We need 100,000 lids a year for the greased gearbox of a robot's floating brush head; each lid also carries the head's right side. From the roller gear's axis (forward, up) and the case's inner floor, the other axes are a gear at (10.54, 12.56), an idler at (28.48, 16.38) and the motor at (39.30, 14.08). The case's inner wall wraps these four at radii 12.5, 12.4, 9 and 11 mm, as two joined belts, one round the first two and one round the last three, and its rim is at 10.4 mm. The case takes three 2.2 mm thread-forming screws, at (-3.0, 22.6), (26.5, 29.6) and (21.0, -3.2). Gears reach 11.7 mm, the idler 9.7 mm; two 2 mm pins end at 12.8 mm, and the roller gear has a 3.1 mm bore in its end. The head swings about the motor's axis in a 4.6 mm slot from 13.9 to 16.9 mm; lifted, it sinks 3 mm and hangs on a wall from 17.1 to 18.9 mm, 1.7 mm below the roller's axis, with 54 N in a parcel drop.

Between the gears at 11.7 mm and the cradle at 13.9 mm there are 2.2 mm. The roof takes 1.6 mm of it and leaves 0.3 mm on each side. Round the axes of the roller gear and the gear next to it, recesses that clear their gate marks thin it to 1.2 mm. Glass-filled nylon keeps so thin a roof stiff and carries the two pegs outside.

The 4.4 mm peg on the motor's axis is the pivot. The 4 mm peg above the roller's axis hangs on the frame: 54 N × 4.4 mm / 6.3 mm³ = 38 MPa in a drop, which this material bears; the thin roof round the peg's foot, only 1.2 mm under its lower side, is to be drop tested.

Inside, the lid holds the free ends of both pins. The idler's pin gets a 5.2 mm boss, as the idler ends lower. A 2.9 mm stub enters the roller gear's bore and steadies it from the far side. A tapered spigot, 2 mm deep, finds the case's wall and makes a longer way for grease. It is left out round the roller gear, which needs the room, and beside the motor's screws; there the flat joint alone holds the grease back. Three screws in ears outside the wall close the joint.

CAD program (OpenSCAD, mm):

```openscad
/*
Head gearbox lid.

x points forward, y up, and z outward from the case's inner floor. The roller gear's axis is at (-28.5, 18.6).
CRADLE_X, HEAD_BOX_X and FRAME_WINDOW count from the robot's middle.
*/

$fn = 96;
eps = 0.01;

function polar(r, angle, about = [0, 0]) = about + r * [cos(angle), sin(angle)];

DRAFT = 0.6;
CLEAR = 2.4;
BOSS = 4.6;
SHIFT = 0.3;
PINION_TEETH = 12;
STAGES = [[0.5, 34], [0.6, 38], [0.7, 33], [0.8, 29]];  // module and teeth of the wheels in the robot's gear trains; this gearbox has the last two
CENTRES = [for (s = STAGES) s[0] * (PINION_TEETH + s[1]) / 2];
CASE_RIM = 10.4;
CASE_ROOM = 12;
CASE_TOP = 13.6;
CASE_WALL = 1.9;
GEAR_PIN = 2;
GEAR_PIN_L = 12;
PIN_SLIP = GEAR_PIN + 0.12;
PIN_VENT = 1.2;
HIGH_PIN = 0.8;
SPIGOT_H = 2;
SPIGOT_T = 1.3;
SHAFT_D = 6;
IDLER_TOP = 9.7;
MOTOR_PITCH = 17;
BIG_MOTOR_PITCH = 16;
MOTOR_SCREW_ANGLE = 80;

ROLLER_R = 18.6;
ROLLER_PINION = 11;
IDLER_TEETH = 20;
HEAD_ANGLES = [50, 12, -12];

// The centres of the gear train, from its output to its motor.
roller = [-28.5, ROLLER_R];
third = polar(CENTRES[3], HEAD_ANGLES[0], roller);
idler = polar(STAGES[2][0] * ((STAGES[2][1] + IDLER_TEETH) / 2 - SHIFT), HEAD_ANGLES[1], third);
motor = polar(STAGES[2][0] * ((IDLER_TEETH + ROLLER_PINION) / 2 + SHIFT), HEAD_ANGLES[2], idler);
HEAD_TRAIN = [roller, third, idler, motor];

TRUNNION_D = 4.4;
CRADLE_X = [86.3, 89.3];
HEAD_HOOK = [roller[0], 22];
HEAD_HOOK_D = 4;
HEAD_BOX_X = 72.4;  // the inner face of the gearbox's floor
HEAD_EARS = [[-31.5, 41.2], [-2, 48.2], [-7.5, 15.4]];
EAR_ROOTS = [third, idler, third];  // each ear is tied to the nearest wall
FRAME_WINDOW = [-88.6, 89.5, -68.8, 0];

function tip_r(module_, teeth, shift) = module_ * (teeth / 2 + 1 + shift);
function wheel_r(stage) = tip_r(STAGES[stage][0], STAGES[stage][1], -SHIFT);

HEAD_RADII = [wheel_r(3) + 0.3, wheel_r(2) + 0.4, 9, BIG_MOTOR_PITCH / 2 + 3];


// The room round the gears, its sides leaning inward as it rises.
module head_room(grow, h, lean = 0) {
    for (run = [[0, 1], [1, 2, 3]])
        hull()
            for (i = run) {
                r = HEAD_RADII[i] + grow * 0.85;
                translate(HEAD_TRAIN[i])
                    cylinder(h = h, r1 = r, r2 = r - h * tan(lean), $fn = 192);
            }
}

// An upright pin or hole from z0 up to z1.
module rod(d, at, z0, z1) {
    translate([at[0], at[1], z0])
        cylinder(h = z1 - z0, d = d);
}

// A boss that hangs from z0 down to z1 and narrows by lean.
module hanging(d, at, z0, z1, lean = DRAFT) {
    translate([at[0], at[1], z1])
        cylinder(h = z0 - z1, r1 = d / 2 - (z0 - z1) * tan(lean), r2 = d / 2);
}

module ears() {
    translate([0, 0, CASE_RIM])
        linear_extrude(1.4)
            for (i = [0 : len(HEAD_EARS) - 1])
                hull() {
                    translate(HEAD_EARS[i]) circle(d = BOSS + 0.2);
                    translate(EAR_ROOTS[i]) circle(d = BOSS + 0.2);
                }
}

// A tapered spigot enters the case, except beside the last gear and the motor's screws.
module spigot() {
    difference() {
        translate([0, 0, CASE_RIM]) {
            mirror([0, 0, 1]) head_room(0.1, SPIGOT_H, 10);
            head_room(0.1 + eps, CASE_ROOM - CASE_RIM + eps);
        }
        translate([0, 0, CASE_RIM - SPIGOT_H - 1]) {
            h = CASE_ROOM - CASE_RIM + SPIGOT_H + 2;
            head_room(0.1 - SPIGOT_T, h);
            translate(roller)
                rotate(HEAD_ANGLES[0])
                    translate([-30, -30, 0])
                        cube([30 + HEAD_RADII[0] - 2, 60, h]);
            for (turn = [0, 180])
                translate(polar(MOTOR_PITCH / 2, MOTOR_SCREW_ANGLE + turn, motor))
                    cylinder(h = h, d = 14);
        }
    }
}

// The upper end of a pin, with a chamfered mouth.
module pin_keeper(at, start, mouth, size) {
    rod(PIN_SLIP, at, mouth - eps, start + GEAR_PIN_L + 0.15);
    translate([at[0], at[1], mouth - eps])
        cylinder(h = size + 0.1 + eps, r1 = PIN_SLIP / 2 + size + eps, r2 = PIN_SLIP / 2 - 0.1);
}

module shell() {
    difference() {
        union() {
            translate([0, 0, CASE_RIM])
                head_room(CASE_WALL - 0.15, CASE_TOP - CASE_RIM, 4);
            ears();
        }
        translate([0, 0, CASE_RIM - 1])
            head_room(0.1, CASE_ROOM - CASE_RIM + 1);
        for (ear = HEAD_EARS)
            rod(CLEAR, ear, CASE_RIM - 1, CASE_TOP + 1);

        // rings that clear the last gear's gate mark and the third gear's
        rod(SHAFT_D + 1.4, roller, CASE_ROOM - eps, CASE_ROOM + 0.4);
        difference() {
            rod(8.4, third, CASE_ROOM - eps, CASE_ROOM + 0.4);
            rod(4.4, third, CASE_ROOM - 1, CASE_ROOM + 1);
        }
    }
}

difference() {
    union() {
        shell();
        spigot();
        hanging(5.2, idler, CASE_ROOM + eps, IDLER_TOP + 0.2);

        // the stub on which the last gear runs
        hanging(2.9, roller, CASE_ROOM + 0.4 + eps, CASE_ROOM - 2.4, 0);
        hanging(2.9, roller, CASE_ROOM - 2.4, CASE_ROOM - 2.9, 45);

        rod(TRUNNION_D, motor, CASE_TOP - eps, CRADLE_X[1] + 0.3 - HEAD_BOX_X);
        rod(HEAD_HOOK_D, HEAD_HOOK, CASE_TOP - eps, FRAME_WINDOW[1] + 1.8 - HEAD_BOX_X);  // hook that hangs on the frame when the robot is lifted
    }
    pin_keeper(third, HIGH_PIN, CASE_ROOM, 0.3);
    pin_keeper(idler, HIGH_PIN, IDLER_TOP + 0.2, 0.7);
    for (at = [third, idler])
        rod(PIN_VENT, at, CASE_ROOM, CASE_TOP + 1);
}
```
